- Foot of a robotic hand on a bench plate; it also frames the wrist. 100 a year, indoors, dry.
- Datum: wrist axis at the bench, z up.
- Bench plate: M4 threads at x ±15, y ±28, with cap screws fitted from above.
- Metal wrist plate: oval, 61.8 x 35.8 mm, underside at z 9.5, 6 mm thick. It has four radial M2.5 threads at z 12.5, aimed 60° off the x axis from points x ±19, y 0.
- Two shells end at z 17 in a 70 x 44 mm oval with 16 mm end radii. Their 1.5 mm lips hang inside, 65.2 x 39.2 mm outside, down to z 9.8.
- From below, an arm adapter must reach the plate at x ±18, y ±9, and a connector at x 0, y 6.
- Load: a 0.6 kg hand and 10 N sideways on each of its four fingertips, at z 176, 186, 186 and 192, so 7.4 N m.

The bench load is modest: 7.4 N m over screw rows 27.5 mm apart puts about 135 N on each radial screw. Its sunk head tapers from 5.6 mm to the 2.9 mm hole over a depth of 1.35 mm, and so presses on 5.7 mm² of the band at 24 MPa, under half of what a cured clear resin stands. That allows a clear printed resin collar, which at 100 a year needs no mould.

A 74 mm disc, 7 mm high at its rim, spreads the foot. The oval band rises from it to z 17, flush with the shells. Its wall is 2.2 mm, enough to sink the whole of an M2.5 countersunk head. Inside, a ledge 3 mm thick carries the wrist plate's edge over a width of 2 mm. The middle stays open, 57.8 x 31.8 mm at the ledge, for adapter and connector.

The M4 heads sit in 8.5 mm counterbores with 5.5 mm of resin below them. Rounded 13 mm bosses surround these holes and bulge slightly past the disc. There is a small rectangular pocket between the front pair. A 0.4 mm chamfer at the top guides the shell lips in.

The part in CadQuery (millimetres):

```python
"""Collar."""

import math
import cadquery as cq

GLUE = 0.1
SIDE_PLAY = 0.2
LEAD_IN = 0.3
COLLAR_D, COLLAR_RIM, COLLAR_CROWN, COLLAR_BLEND, WRIST_Z = 74, 7, 9, 0.9, 17
WRIST_HALF, WRIST_END_R = (35, 22), 16
MOUNT_HOLES, MOUNT_HOLE, MOUNT_BORE, MOUNT_BOSS, MOUNT_SEAT = (30, 56), 4.5, 8.5, 13, 5  # for ISO 4762 M4 screws
POCKET = (5.6, 5)
BAND, LIP, RADIAL_Z, RADIAL_ANGLE = 2.2, 1.5, 12.5, 60
PLATE_Z = 9.5
PLATE_INSET = BAND + LIP + 2 * SIDE_PLAY
LEDGE = (2, 3)
THREADS = {1.6: (0.35, 1.8, 3, 1.5), 2: (0.4, 2.2, 3.8, 1.5), 2.5: (0.45, 2.9, 4.5, 2), 3: (0.5, 3.4, 5.5, 2.5)}
SUNK_HEAD = 2.24  # ISO 10642 head, in thread diameters
Z = cq.Vector(0, 0, 1)


def polar(radius, angle):
    return radius * math.cos(math.radians(angle)), radius * math.sin(math.radians(angle))


def countersunk(at, along, d, depth):
    """A clearance hole for an ISO 10642 screw whose head lies at the point."""
    hole, head = THREADS[d][1] / 2, SUNK_HEAD * d / 2
    return (
        cq.Workplane(cq.Plane(origin=at, xDir=Z, normal=Z.cross(along)))
        .polyline([(0, -2), (head, -2), (head, 0), (hole, head - hole), (hole, depth), (0, depth)])
        .close()
        .revolve(360, (0, 0), (0, 1))
    )


def oval(inset=0, z=0):
    """The wrist's outline of four arcs."""
    (a, b), r = WRIST_HALF, WRIST_END_R
    flank = ((a - r) ** 2 + b * b - r * r) / (2 * (b - r))
    u, v = polar(r - inset, math.degrees(math.atan2(flank - b, a - r)))
    u += a - r
    return (
        cq.Workplane("XY", origin=(0, 0, z))
        .moveTo(u, -v)
        .threePointArc((a - inset, 0), (u, v))
        .threePointArc((0, b - inset), (-u, v))
        .threePointArc((inset - a, 0), (-u, -v))
        .threePointArc((0, inset - b), (u, -v))
        .close()
    )


def radial_screws(inset=0):
    """Point and inward direction of the four screws round the wrist."""
    u, v = polar(1, RADIAL_ANGLE)
    ways = [cq.Vector(sx * u, sy * v, 0) for sy in (-1, 1) for sx in (-1, 1)]
    return [
        (cq.Vector(math.copysign(WRIST_HALF[0] - WRIST_END_R, w.x), 0, RADIAL_Z) + w * (WRIST_END_R - inset), w * -1)
        for w in ways
    ]


boss = (
    cq.Workplane("XZ")
    .lineTo(MOUNT_BOSS / 2 - 0.5, 0)
    .tangentArcPoint((0.5, 0.5))
    .lineTo(MOUNT_BOSS / 2, COLLAR_RIM - 0.5 - 4)
    .tangentArcPoint((-4, 4))
    .lineTo(0, COLLAR_RIM - 0.5)
    .close()
    .revolve(360, (0, 0), (0, 1))
)

mount_hole = (
    cq.Workplane("XZ")
    .polyline([
        (0, 0),
        (MOUNT_HOLE / 2, 0),
        (MOUNT_HOLE / 2, MOUNT_SEAT + 0.5),
        (MOUNT_BORE / 2, MOUNT_SEAT + 0.5),
        (MOUNT_BORE / 2, COLLAR_RIM + LEAD_IN),
        (MOUNT_BORE / 2 - LEAD_IN + 2, COLLAR_RIM + 2),
        (0, COLLAR_RIM + 2),
    ])
    .close()
    .revolve(360, (0, 0), (0, 1))
)

# domed disc with the wrist on it
piece = (
    cq.Workplane("XZ")
    .polyline([(0, 0), (COLLAR_D / 2, 0), (COLLAR_D / 2, COLLAR_RIM), (WRIST_HALF[1] - 1, COLLAR_CROWN), (0, COLLAR_CROWN)])
    .close()
    .revolve(360, (0, 0), (0, 1))
    .faces("<Z").edges().fillet(0.6)
    .edges(cq.selectors.NearestToPointSelector((0, 0, COLLAR_RIM))).fillet(1.2)
    .union(oval().extrude(WRIST_Z))
)
reach = WRIST_HALF[0] + 0.5
piece = piece.edges(
    cq.selectors.BoxSelector((-reach, -reach, COLLAR_RIM), (reach, reach, COLLAR_CROWN), boundingbox=True)
).fillet(COLLAR_BLEND)

# mounting screws and pocket
mounts = cq.Workplane("XY").rarray(*MOUNT_HOLES, 2, 2)
piece = (
    piece
    .union(mounts.eachpoint(lambda loc: boss.val().moved(loc)))
    .cut(mounts.eachpoint(lambda loc: mount_hole.val().moved(loc)))
    .cut(
        cq.Workplane("XY", origin=(0, -MOUNT_HOLES[1] / 2, MOUNT_SEAT))
        .box(*POCKET, COLLAR_CROWN, centered=(True, True, False))
    )
)

# opening, with a ledge for the plate
piece = (
    piece
    .cut(oval(BAND, PLATE_Z).extrude(WRIST_Z))
    .cut(oval(PLATE_INSET + LEDGE[0]).extrude(WRIST_Z))
    .cut(oval(BAND).extrude(PLATE_Z - LEDGE[1]))
)
piece = piece.newObject(piece.faces(">Z").val().innerWires()[0].Edges()).chamfer(0.4)

for at, inward in radial_screws(GLUE):
    piece = piece.cut(countersunk(at, inward, 2.5, 4))

result = piece
```
